This is the front end of a 300 W motor and the lid of the greased gearhead that it drives. At zero lies the gearhead: 90 mm square, with an 83 mm centring bore, a 1.5 mm O-ring round its mouth in a recess 87 mm wide and 1.2 mm deep, and four M6 bolts on a 104 mm circle at the corners. Towards the motor come a 24 × 5 mm shaft seal from 2.5 to 7.5 mm, a 15 × 32 × 9 mm ball bearing from 8 to 17 mm that takes 150 N of thrust both ways, and at 20 mm an 86 mm square stator with fluted corners turned to 97 mm over 2 mm. The stator's coils stand 7 mm forward between radii of 24 and 33.5 mm, four M4 screws at 72 × 40 mm clamp it, two 5 mm pins at ±20 mm, 36 mm below the axis, guide it, the 43 mm rotor turns from 20.5 mm on, and a 12.3 mm pinion passes through; 300 a year.

The pinion's mesh and the motor's air gap both depend on this piece, so spigot, seal seat, bearing seat and stator register must share one axis. I mill it from 6061-T6 square bar and cut the register, seats and pin holes in one set-up, the spigot in the other.

The front is a 90 mm square plate, 11 mm thick, for the M6 bolts. Behind it the section follows the stator's fluted 86 mm outline, so the bolt heads find room in the corners. The spigot is 3 mm long with 0.04 mm of play.

Inside, a 72 mm bore clears the coils sideways, and its floor at 9 mm leaves 4 mm in front of them. A 40 mm boss stands within the coil ring and carries the bearing. The seat's floor takes thrust one way, and a circlip groove behind the bearing takes it the other way.

Short lugs reach 2 mm over the stator's turned corners and centre it. The pin holes are reamed 9 mm deep. The outside is painted; the seats are masked, and so is the front face, which squeezes the O-ring.

The model, in build123d:

```python
"""Motor flange. z = 0 is the face that lies on the gearhead."""

import math
from build123d import *

LEAD = 0.5  # lead-in chamfer
EDGE = 0.3  # lead-in of the pin holes
PILOT_PLAY = 0.04  # play of a spigot in its bore
PITCH = {2.5: 0.45, 3: 0.5, 4: 0.7, 5: 0.8, 6: 1, 10: 1.5}
TAP_DRILL = {2.5: 2.05, 3: 2.5, 4: 3.3, 5: 4.2, 6: 5, 10: 8.5}
CLEARANCE = {2.5: 2.7, 3: 3.4, 4: 4.5, 5: 5.5, 6: 6.6, 10: 11}
B6002 = (15, 32, 9)
FRAME = 90
FRAME_R = 4
BOLT_CIRCLE = 104
BOLT = 6
SPIGOT_D = 83
SPIGOT_L = 3
MOTOR_SEAL = (15, 24, 5)
DOWEL_DRILL = 4.8
DOWEL_TIGHT = 4.97
MOTOR_W, FLUTE, FLUTE_R, FLUTE_EDGE = 86, 15.5, 8, 1.5
FLANGE_T = 11
FRONT_L = 20
REGISTER_D, LUG = 97, 2  # the housings' lugs centre the stack by its turned corners
COIL_ROOM_D = 72
FRONT_FLOOR = 9
FRONT_BOSS_D, FRONT_BOSS_Z, FRONT_BEARING_Z, MOTOR_SEAL_Z, PINION_WAY = 40, 20, 8, 2.5, 20
MOTOR_CLIP = dict(groove_d=33.7, groove_w=1.3, thick=1.2, lug=5.4, back=3.2, gap=6.6)  # DIN 472 32 x 1.2, takes the pinion's thrust in reverse
PIN_SPAN = 40
PIN_DROP = 36
PIN_DEPTH = 9
TIE_HOLES = (72, 40)
TIE_SCREW = 4
TIE_THREAD = 8.5
UP = (Align.CENTER, Align.CENTER, Align.MIN)
DOWN = (Align.CENTER, Align.CENTER, Align.MAX)


def polar(radius, angle, about=(0, 0)):
    return (about[0] + radius * math.cos(math.radians(angle)), about[1] + radius * math.sin(math.radians(angle)))


BOLTS = [polar(BOLT_CIRCLE / 2, 45 + 90 * k) for k in range(4)]
TIE_SCREWS = [(i * TIE_HOLES[0] / 2, j * TIE_HOLES[1] / 2) for i in (-1, 1) for j in (-1, 1)]
PINS = [(side * PIN_SPAN / 2, -PIN_DROP) for side in (-1, 1)]


def drill_depth(thread, depth):
    return depth + 3 * PITCH[thread]


def tapped_hole(thread, depth):
    """A blind thread with its core hole, down from the current locations."""
    Cylinder(thread / 2, depth, align=DOWN, mode=Mode.SUBTRACT)
    Cylinder(TAP_DRILL[thread] / 2, drill_depth(thread, depth), align=DOWN, mode=Mode.SUBTRACT)


def bore(d, depth, lead=LEAD):
    """A flat-bottomed bore, down from the current locations, with its lead-in."""
    Cylinder(d / 2, depth, align=DOWN, mode=Mode.SUBTRACT)
    if lead:
        Cone(d / 2, d / 2 + lead, lead, align=DOWN, mode=Mode.SUBTRACT)


def dowel_hole(depth):
    """Reamed for a pressed dowel, down from the current locations."""
    bore(DOWEL_TIGHT, depth, EDGE)
    bore(DOWEL_DRILL, depth + 1, 0)


def on_top(z, places=((0, 0),)):
    return Locations(*[(x, y, z) for x, y in places])


def from_below(z, places=((0, 0),)):
    return Locations(*[Location((x, y, z), (180, 0, 0)) for x, y in places])


def frame_outline():
    with BuildSketch() as outline:
        RectangleRounded(FRAME, FRAME, FRAME_R)
    return outline.sketch


def motor_outline():
    """The square motor frame, fluted at its corners for the gearhead bolts."""
    with BuildSketch() as outline:
        Rectangle(MOTOR_W, MOTOR_W - 2 * FLUTE)
        Rectangle(MOTOR_W - 2 * FLUTE, MOTOR_W)
        corners = outline.vertices().sort_by_distance((0, 0, 0))
        fillet(corners[:4], FLUTE_R)
        fillet(outline.vertices().sort_by_distance((0, 0, 0))[-8:], FLUTE_EDGE)
    return outline.sketch


square, fluted = frame_outline(), motor_outline()
with BuildPart() as flange:
    extrude(square, amount=FLANGE_T)
    extrude(fluted, amount=FRONT_L + LUG)
    Cylinder((SPIGOT_D - PILOT_PLAY) / 2, SPIGOT_L, align=DOWN)
    chamfer(flange.edges().group_by(Axis.Z)[0], LEAD)
    with on_top(FRONT_L + LUG):
        bore(REGISTER_D, LUG)
        bore(COIL_ROOM_D, FRONT_L + LUG - FRONT_FLOOR, 0)
    Cylinder(FRONT_BOSS_D / 2, FRONT_BOSS_Z, align=UP)
    with on_top(FRONT_BOSS_Z):
        bore(B6002[1], FRONT_BOSS_Z - FRONT_BEARING_Z)
        bore(PINION_WAY, FRONT_BOSS_Z + SPIGOT_L, 0)
    with from_below(FRONT_BEARING_Z + B6002[2]):
        bore(MOTOR_CLIP["groove_d"], MOTOR_CLIP["groove_w"], 0)
    with on_top(FRONT_BEARING_Z):
        bore(MOTOR_SEAL[1], FRONT_BEARING_Z - MOTOR_SEAL_Z)
    with on_top(FRONT_L, TIE_SCREWS):
        tapped_hole(TIE_SCREW, TIE_THREAD)
    with on_top(FLANGE_T, BOLTS):
        bore(CLEARANCE[BOLT], FLANGE_T, 0)
    with on_top(FRONT_L, PINS):
        dowel_hole(PIN_DEPTH)

result = flange.part
```
